Each finger of a desktop robot's claw is a 3 mm plate, too thin to hold an object upright. We want a second layer on top of its front end that gives the object a taller face to rest against. Datum is the inner screw, x toward the outer one. Two M3 screws, 19 mm apart, hold it on the finger; their heads are 6 mm in diameter. The gripping face must line up with the finger's own, which runs from (18, -3.5) to (24, -2.6) and has four notches 0.4 mm deep. Each jaw presses with 1.2 N, and with 3.5 N if the claw jams. The left and right fingers are mirror images. Every gram here loads the whole arm. That makes 4,000 jaws a year.

A flat piece without a top or bottom fits either finger when turned over, so one shape does for left and right. I cut it by laser from 3 mm acrylic, which doubles the gripping height to 6 mm.

It is two round bosses joined by a bar. The bosses are 7 mm across: the 6 mm heads just fit on them, and 1.85 mm of material surrounds each 3.3 mm hole, except at the notches, which come within 1.3 mm of the outer one. The bar is only 4 mm wide, to save weight. In a jam, 3.5 N acts about 17.5 mm from the inner boss, and over 3 x 4²/6 = 8 mm³ that is under 8 MPa even if this layer carried it all.

Past the outer screw, the boss runs out into a short nose that carries the gripping face, with the same four notches as the finger, so both layers touch the object together. The corners between bar and bosses are rounded at R0.5 against cracks.

CAD program (OpenSCAD, mm):

```openscad
// Jaw.

$fn = 96;

SHEET = 3;
M3_HOLE = 3.3;
INSIDE_R = 0.5;
JAW_PITCH = 19;
JAW_W = 4;
BOSS_D = 7;
// gripping face, from the outer jaw screw
PAD_HEEL = [-1, -3.5];
PAD_TIP = [5, -2.6];
PAD_TIP_W = 1.2;
PAD_NOTCHES = 4;
NOTCH_DEPTH = 0.4;
eps = 0.01;

function polar(r, angle) = r * [cos(angle), sin(angle)];

JAW_SCREWS = [[0, 0], [JAW_PITCH, 0]];

// Two bosses on a bar; the outer one carries the notched gripping face, on -y.
module jaw_outline() {
    end = [JAW_PITCH, 0];
    heel = end + PAD_HEEL;
    tip = end + PAD_TIP;
    steps = 2 * PAD_NOTCHES;
    face = [for (k = [0 : steps])
        heel + (tip - heel) * (k / steps) + [0, NOTCH_DEPTH * (k % 2)]];

    difference() {
        offset(r = -INSIDE_R) offset(delta = INSIDE_R) {
            for (p = JAW_SCREWS) translate(p) circle(d = BOSS_D);
            translate(end / 2) square([JAW_PITCH, JAW_W], center = true);
        }
        polygon(concat(face, [tip - [0, SHEET], heel - [0, SHEET]]));
    }
    polygon(concat(face, [
        tip + [0, PAD_TIP_W],
        end + polar(BOSS_D / 2, 35),
        end,
        end + polar(BOSS_D / 2, 235)
    ]));
}

difference() {
    linear_extrude(SHEET) jaw_outline();
    for (p = JAW_SCREWS)
        translate([p.x, p.y, -eps]) cylinder(d = M3_HOLE, h = SHEET + 2 * eps);
}
```
